A small combat robot closes two arms on an opponent and lifts it. This is the right one, seen from the front. Datum: its pivot, at floor level.

- It turns on an M2.5 screw, between a seat 30.9 mm up and a yoke 40.1 mm up.
- The yoke drives an M2.5 screw, 16.2 mm inboard and 2.2 ahead when open. The screw enters from above and needs a nut.
- The seat has a curved groove 4.8 mm wide, 2.6 deep, at 10.4 mm radius, whose end can stop the open arm. It starts on the line to that screw.
- Travel: 45° inward.
- Opponent: 110 mm wide, 1 mm or more off the floor, held about 67 mm ahead. The arm's share is 0.75 N. Open, it must leave 36 mm outboard of the pivot free.
- The travelling case allows 73 mm outboard.
- Blows on the claw are frequent. One a year.

The claw has to carry from below, since a light squeeze won't hold 0.75 N by friction. Its lower prongs are wedges, 0.4 mm thick at the tip, on a level sole 0.2 mm above the floor. Their tips enter a 1 mm gap with 0.4 mm to spare. A C-shaped cup about 1.5 mm thick joins them to two upper prongs. Two oval windows save weight, and small pockets and a barb help to grip.

The bar is 9 mm deep at the pivot, which fills the space under the yoke with 0.1 mm at each side, and 7 mm at the elbow. A 2.4 mm gusset ties the elbow to the back of the cup. A 4.4 mm stud runs in the seat's groove and takes blows on the open claw.

PLA is stiff and quick to reprint. Printed top down, with light filling, the arm is a closed box with its layers along the bar. The cup needs support.

CAD program (build123d, mm):

```python
"""Right arm, open. Its origin is the top of the pivot, 40 mm above the floor; x points outboard and y to the rear."""

from functools import cache
from math import atan2, cos, degrees, radians, sin
from build123d import *

LEAD_IN = 0.3
M25_RUN = 2.8
M25_NUT = 5
NUT_GRIP = 0.05  # their pockets are this much narrower
PIVOT_X = 22
ARM_Z = 40
ARM_T, ELBOW_T, ARM_CHAMFER = 9, 7, 1.3
CHAMFER_RUN = [(0.06, 0.1), (0.25, 1), (0.85, 1), (0.97, 0.1)]  # share of the way to the elbow, share of the chamfer
PIN_X, PIN_Y, PIN_NUT_Z = -16.2, -2.2, -2.6
STUD_R, STUD_D, STUD_H = 10.4, 4.4, 2.4  # the stud under the arm stops it when open, and takes blows on the claw
ARM_ROOT, ARM_ELBOW = (0, -4.3), (44, -27.5)
ARM = [(-20.4, -6.4, 4.1), (-9, -6.2, 20), (*ARM_ROOT, 6), (*ARM_ELBOW, 4), (46, -31.5, 0), (52, -39, 0), (53.6, -39, 0),
       (54.5, -33, 8), (52, -23.3, 9), (27.5, -11, 40), (1.5, 5, 6), (-8, 3.2, 15), (-20.4, 1.9, 4.1)]
CLAW_GAP, PRONG_TIP_T = 0.2, 0.4  # the lower prongs are wedges on a level sole, which skims the floor
SOLE_Z = CLAW_GAP - ARM_Z
CLAW_OUT = [(49.5, 0, 4), (54.4, -3.6, 4.5), (55.3, -12, 5), (55.2, -21, 5), (53.8, -30, 4.6), (50.8, -36.5, 3.3), (46.5, SOLE_Z, 2)]
CLAW_IN = [(39.5, -2.4, 0), (47, -2.1, 3), (52.4, -4.8, 4.5), (53.7, -12.4, 5), (53.6, -20.8, 5), (52.1, -29.4, 4.6), (49.2, -35.3, 3.3), (45.5, -37.8, 1.8),
           (40.2, SOLE_Z + PRONG_TIP_T, 0)]
CLAW_LIP = (39.5, -0.9)
CLAW_BELLY = [(-30, -0.1), (-43, 0.85), (-57, 0.85), (-67.5, -0.2)]  # y, share of the belly
CLAW_BACK = [(-29, -7), (-32.3, -16), (-33.8, -33), (-35.3, -41)]  # y, z
CLAW_FRONT = [(-67.6, -12), (-65.3, -41)]  # y, z
UPPER_LIP_DEPTH, LOWER_LIP_Z = 10, -25
UPPER_SCALLOP = [(39, -34.5), (46, -36), (49.8, -40.5), (51, -48), (50.5, -55), (46.5, -61.3), (41.5, -63.4)]
UPPER_TIP = [(40.3, -65.3), (41.5, -67.6)]
UPPER_BACK = [(39, -33.2), (46, -30.9)]
LOWER_SCALLOP = [(39.5, -36.7), (45.7, -39), (48.9, -43.5), (49.2, -49.5), (48.4, -55.3), (45.2, -59.2), (41.5, -60.5)]
LOWER_TIP = [(40.4, -63), (41.7, -65.7)]
WINDOW_Y = -50
WINDOWS = [(54.7, WINDOW_Y, -2.4, 60, 22, 4.4), (54.8, -48, -32, -36, 19.5, 10.6)]  # x, y, z, tilt, length, width
POCKET_Y, POCKET_W = -61.7, 4.4
POCKETS = [(50.9, -33.6, -34, 5.4, 1), (53.4, -27.3, -15, 3.4, 0.6), (44.4, -38, -77, 2.6, 0.4)]  # x, z, tilt, length, depth
NUB_AT, NUB_D, NUB_TOP_D, NUB_H = (42.4, -36.4, -39), 2.4, 1, 1  # a low barb with a ramp all round
GUSSET_FROM, GUSSET_TO, GUSSET_DROP, GUSSET_T = (46, -26.5), (55, -35), 19, 2.4
GUSSET_HOLE_AT, GUSSET_HOLE_D = (9.3, -10), 2.4
PIN_LEAD = degrees(atan2(-PIN_Y, -PIN_X))
MOUNT_BOSS_D = 9
UP = (Align.CENTER, Align.CENTER, Align.MIN)
DOWN = (Align.CENTER, Align.CENTER, Align.MAX)


def polar(radius, angle):
    return radius * cos(radians(angle)), radius * sin(radians(angle))


def rounded(corners):
    """A polygon whose corners (x, y, radius) are rounded."""
    with BuildSketch() as sketch:
        with BuildLine():
            Polyline([c[:2] for c in corners], close=True)
        make_face()
        for x, y, radius in corners:
            if radius:
                fillet(sketch.vertices().sort_by_distance((x, y, 0))[0], radius)
    return sketch.sketch


def lead_in(diameter):
    """A cone that breaks the mouth of a hole at z = 0."""
    return Solid.make_cone(diameter / 2, diameter / 2 + LEAD_IN, LEAD_IN, Plane.XY.offset(-LEAD_IN))


def claw_cup():
    """The cupped claw of the right arm, with its four prongs, two windows and gripping pockets."""
    inside = UPPER_BACK[0][0] - 5
    with BuildPart() as claw:
        for y, belly in CLAW_BELLY:
            with BuildSketch(Plane.XZ.offset(-y)):
                with BuildLine():
                    outer = Spline([(x + belly * out, z) for x, z, out in CLAW_OUT])
                    inner = Spline([(x + belly * out, z) for x, z, out in CLAW_IN])
                    Polyline(inner @ 0, CLAW_LIP, (CLAW_OUT[0][0] - 1, 0), outer @ 0)
                    Polyline(outer @ 1, (CLAW_IN[-1][0], SOLE_Z), inner @ 1)
                make_face()
        shell = loft()
        # Pockets of even depth: their floors are the inner face, moved into the wall
        for x, z, tilt, length, depth in POCKETS:
            into = Vector(cos(radians(tilt)), 0, sin(radians(tilt)))
            with BuildPart(mode=Mode.SUBTRACT):
                with BuildSketch(Plane((x, POCKET_Y, z), (0, 1, 0), into).offset(depth + 1.3)):
                    Rectangle(POCKET_W, length)
                extrude(amount=-5)
                add(shell.translate(into * depth), mode=Mode.SUBTRACT)
        with BuildSketch(Plane.YZ):
            Polygon(*CLAW_BACK[::-1], (0, CLAW_BACK[0][1]), (0, CLAW_BACK[-1][1]), align=None)
            Polygon(*CLAW_FRONT[::-1], (CLAW_FRONT[0][0], CLAW_FRONT[-1][1]), align=None)
        extrude(amount=2 * PIVOT_X + inside, dir=(1, 0, 0), mode=Mode.SUBTRACT)
        for scallop, tip, z, depth in [(UPPER_SCALLOP, UPPER_TIP, 1, UPPER_LIP_DEPTH + 1), (LOWER_SCALLOP, LOWER_TIP, LOWER_LIP_Z, ARM_Z + LOWER_LIP_Z + 1)]:
            with BuildSketch(Plane.XY.offset(z)):
                with BuildLine():
                    Spline(scallop)
                    ThreePointArc(scallop[-1], *tip)
                    Polyline(tip[-1], (tip[-1][0], tip[-1][1] - 1), (inside, tip[-1][1] - 1), (inside, scallop[0][1]), scallop[0])
                make_face()
            extrude(amount=depth, dir=(0, 0, -1), mode=Mode.SUBTRACT)
        with BuildSketch(Plane.XY.offset(1)):
            Polygon(*UPPER_BACK, (UPPER_BACK[1][0], 0), (UPPER_BACK[0][0], 0), align=None)
        extrude(amount=ELBOW_T, dir=(0, 0, -1), mode=Mode.SUBTRACT)
        for x, y, z, tilt, length, width in WINDOWS:
            with BuildSketch(Plane((x, y, z), (0, 1, 0), (cos(radians(tilt)), 0, sin(radians(tilt))))):
                Ellipse(length / 2, width / 2)
            extrude(amount=5, both=True, mode=Mode.SUBTRACT)
        with Locations(NUB_AT):
            Cone(NUB_D / 2, NUB_TOP_D / 2, NUB_H, align=UP)
    return claw.part


@cache
def make_right_arm():
    root, elbow = Vector(*ARM_ROOT), Vector(*ARM_ELBOW)
    gusset = Vector(*GUSSET_TO) - Vector(*GUSSET_FROM)
    with BuildPart() as arm:
        extrude(rounded(ARM), ARM_T, dir=(0, 0, -1))
        # The bar thins toward the elbow, and its upper front edge is chamfered
        with BuildSketch(Plane.XZ):
            Polygon((MOUNT_BOSS_D, -ARM_T), (2 * elbow.X, -ARM_T), (2 * elbow.X, -ELBOW_T), (elbow.X, -ELBOW_T), align=None)
        extrude(amount=2 * elbow.X, both=True, mode=Mode.SUBTRACT)
        for share, size in CHAMFER_RUN:
            with BuildSketch(Plane(root + (elbow - root) * share, (0, 0, 1), elbow - root)):
                RegularPolygon(ARM_CHAMFER * size, 4)
        loft(ruled=True, mode=Mode.SUBTRACT)
        add(claw_cup())
        # Gusset from the elbow down to the back of the claw
        with BuildSketch(Plane(GUSSET_FROM, gusset, gusset.cross(Vector(0, 0, 1)))):
            Polygon((0, 1 - ELBOW_T), (0, -ELBOW_T), (gusset.length, -GUSSET_DROP), (gusset.length, 1 - ELBOW_T), align=None)
            with Locations(GUSSET_HOLE_AT):
                Circle(GUSSET_HOLE_D / 2, mode=Mode.SUBTRACT)
        extrude(amount=GUSSET_T / 2, both=True)
        with Locations((*polar(STUD_R, 180 + PIN_LEAD), -ARM_T)):
            Cylinder(STUD_D / 2, STUD_H, align=DOWN)
        chamfer(arm.edges().filter_by(GeomType.CIRCLE).filter_by_position(Axis.Z, -ARM_T - STUD_H - 0.01, -ARM_T - STUD_H + 0.01), LEAD_IN)
        with Locations((0, 0), (PIN_X, PIN_Y)):
            Hole(M25_RUN / 2, 2 * ARM_T)
            add(lead_in(M25_RUN), mode=Mode.SUBTRACT)
        with BuildSketch(Plane.XY.offset(PIN_NUT_Z)):
            with Locations((PIN_X, PIN_Y)):
                RegularPolygon((M25_NUT - NUT_GRIP) / 2, 6, major_radius=False, rotation=30)
        extrude(amount=-ARM_T, mode=Mode.SUBTRACT)
    return arm.part


result = make_right_arm()
```
